Please design the corner upright that carries the door of a six-sided candle lantern; 60,000 a year. Heights are from the floor; the lantern's axis and the door side's middle are the other datums.

The post is 94 mm high, and the outer face of the glazed side to the left of the door is 40 mm out. On that side it hides a pane edge 18 mm from the middle, and is fixed to a sill and a top rail with outer faces 39.5 mm out. On the door side nothing may narrow the doorway, but it should also be fixed behind the rail over the door, 88 to 94 mm high.

The hinge axis is vertical, 26.05 mm left of the door side's middle and 41 mm out. Two 2 mm pins, 15 mm long, start at 28.5 and 68.5 mm and must be held fast. A door knuckle 6 mm tall and 3.3 mm across turns on each. The door weighs 0.3 N and may be pulled with 10 N.

Loose hinge leaves would need their own welds, so the knuckles are curled from the post itself, in 0.5 mm DC01 sheet.

The leg on the glazed side starts 15.5 mm from that side's middle, which covers the pane's edge. Near the corner it turns outward as a short lip. The lip stiffens the edge that has no second leg, and keeps the doorway open. Four knuckles, each 4.2 mm tall, grow from it in two pairs. The 6.6 mm between a pair takes the 6 mm door knuckle with 0.6 mm of play. Their 1.9 mm bores grip the 2 mm pins.

Pulled at the door's lower corner, the lower hinge takes 18 N, 3.06 mm from the post's face, and its two knuckles bend at 18 × 3.06 / 0.35 = 157 MPa. That needs a test.

Pulled straight out from the glazed side, the same 18 N bends the post itself, which only the sill and the rail hold, about 7 and 91 mm up. The sheet alone fails: 297 N·mm on a section modulus of 0.51 mm³ makes 580 MPa, and DC01 yields at 280 at most. So a 2 mm steel wire is spot-welded every 10 mm up the post's inner face from 11.5 to 87.5 mm, with its centre 19.7 mm from that side's middle, clear of the pane and the doorway. The welds sink it 0.1 mm into the sheet. That brings the stress to 297 / 2.16 = 138 MPa.

At the head a 6 mm tab turns 60 degrees to lie behind the rail over the door. A slit lets the rails' corner in. One progressive die notches, curls and bends it all, before the wire is welded on.

The part in CadQuery (millimetres):

```python
"""Hinge post.

It lies along x, which runs up from the post's mid-height. y runs from the leg's free edge
towards the door, and z from the leg's outer face into the lantern. The heights below count
from the table, 22 under the lantern's floor.
"""

from math import cos, radians, sin, tan
import cadquery as cq

T = 0.5  # sheet
BEND_R = 0.5
FOLD = BEND_R + T  # what a square bend adds to a leg
TAN30, COS30 = tan(radians(30)), cos(radians(30))
APOTHEM = 40  # axis to the outside of the posts
FLOOR_Z = 22
RAIL_Z = 110
POST_Z = 116
POST_H, POST_MID = POST_Z - FLOOR_Z, (FLOOR_Z + POST_Z) / 2
WINDOW_W = 31
POST_BEND_X = (APOTHEM - FOLD) * TAN30
POST_LEG = POST_BEND_X - WINDOW_W / 2
LAP_L = 6
NOTCH_W = 0.8
DOOR_LEFT = -24
CURL = 300
KNUCKLE_R, PIN_SEAT_R = 1.15, 0.95  # the pin runs free in the door's knuckle and is tight in the post's two
HINGE_ZS = (50.5, 90.5)
HINGE_H = 15
KNUCKLE_H = 4.2
HINGE_GAP = 0.4
HINGE_X, HINGE_OUT = DOOR_LEFT - HINGE_GAP - T - KNUCKLE_R, 41
KNUCKLE_AT, KNUCKLE_UP = HINGE_X / 2 + HINGE_OUT * COS30, HINGE_OUT / 2 - HINGE_X * COS30 - APOTHEM  # along the hinge post's side, and off it
POST_LIP = KNUCKLE_AT - WINDOW_W / 2 - FOLD - PIN_SEAT_R  # flat up to the lip; turned out, it carries the knuckles
LIP_L = 1
LIP_TOP = HINGE_ZS[1] + HINGE_H
POST_HEAD = POST_LEG - 2 * T / COS30  # flat up to the lap, which reaches behind the rail over the door
HEAD_Z, HEAD_SLIT = LIP_TOP + NOTCH_W, 1
WIRE, WIRE_AT, WIRE_SUNK = 2, 19.7, 0.1  # its centre from the glazed side's middle, and how deep its welds sink it
WIRE_FOOT, WIRE_TOP = 33.5, 109.5  # it ends clear of the sill and the rail


def on_curl(radius, turn):
    """(y, z) on the knuckle's curl, so many degrees from its start."""
    angle = radians(180 + turn)
    return KNUCKLE_AT - WINDOW_W / 2 + radius * cos(angle), -KNUCKLE_UP + radius * sin(angle)


POST_KNUCKLES = [z + up + KNUCKLE_H / 2 - POST_MID for z in HINGE_ZS for up in (0, HINGE_H - KNUCKLE_H)]

head = (
    cq.Workplane("YZ", origin=(HEAD_Z - POST_MID, 0, 0))
    .lineTo(POST_HEAD, 0)
    .tangentArcPoint((FOLD * COS30, FOLD / 2))
    .polarLine(LAP_L, 60)
    .polarLine(T, 150)
    .polarLine(LAP_L, 240)
    .tangentArcPoint((-BEND_R * COS30, -BEND_R / 2))
    .lineTo(0, T)
    .close()
    .extrude(POST_Z - HEAD_Z)
)

# a slit lets the rails' corner in
slit = cq.Workplane("XY", origin=(RAIL_Z - T - POST_MID, POST_HEAD, 0)).box(
    POST_H, FOLD * COS30 + HEAD_SLIT, 6 * T, centered=(False, False, True)
)

flat = cq.Workplane("XY").box(POST_H, POST_LIP - T, T, centered=(True, False, False))

lip = (
    cq.Workplane("YZ", origin=(FLOOR_Z - POST_MID, 0, 0))
    .lineTo(POST_LIP, 0)
    .tangentArcPoint((BEND_R, -BEND_R))
    .line(0, -LIP_L)
    .line(T, 0)
    .line(0, LIP_L)
    .tangentArcPoint((-FOLD, FOLD))
    .lineTo(0, T)
    .close()
    .extrude(LIP_TOP - FLOOR_Z)
)

knuckle = (
    cq.Workplane("YZ")
    .lineTo(POST_LIP, 0)
    .tangentArcPoint((BEND_R, -BEND_R))
    .lineTo(POST_LIP + BEND_R, -KNUCKLE_UP)
    .threePointArc(on_curl(PIN_SEAT_R + T, CURL / 2), on_curl(PIN_SEAT_R + T, CURL))
    .lineTo(*on_curl(PIN_SEAT_R, CURL))
    .threePointArc(on_curl(PIN_SEAT_R, CURL / 2), on_curl(PIN_SEAT_R, 0))
    .lineTo(POST_LIP + FOLD, -BEND_R)
    .tangentArcPoint((-FOLD, FOLD))
    .lineTo(0, T)
    .close()
    .extrude(KNUCKLE_H / 2, both=True)
)

post = head.cut(slit).union(flat).union(lip)
for x in POST_KNUCKLES:
    post = post.union(knuckle.translate((x, 0, 0)))

# a wire up the inner face stiffens the post between the sill and the rail
wire = (
    cq.Workplane("YZ", origin=(WIRE_FOOT - POST_MID, WIRE_AT - WINDOW_W / 2, T + WIRE / 2 - WIRE_SUNK))
    .circle(WIRE / 2)
    .extrude(WIRE_TOP - WIRE_FOOT)
)

result = post.union(wire)
```
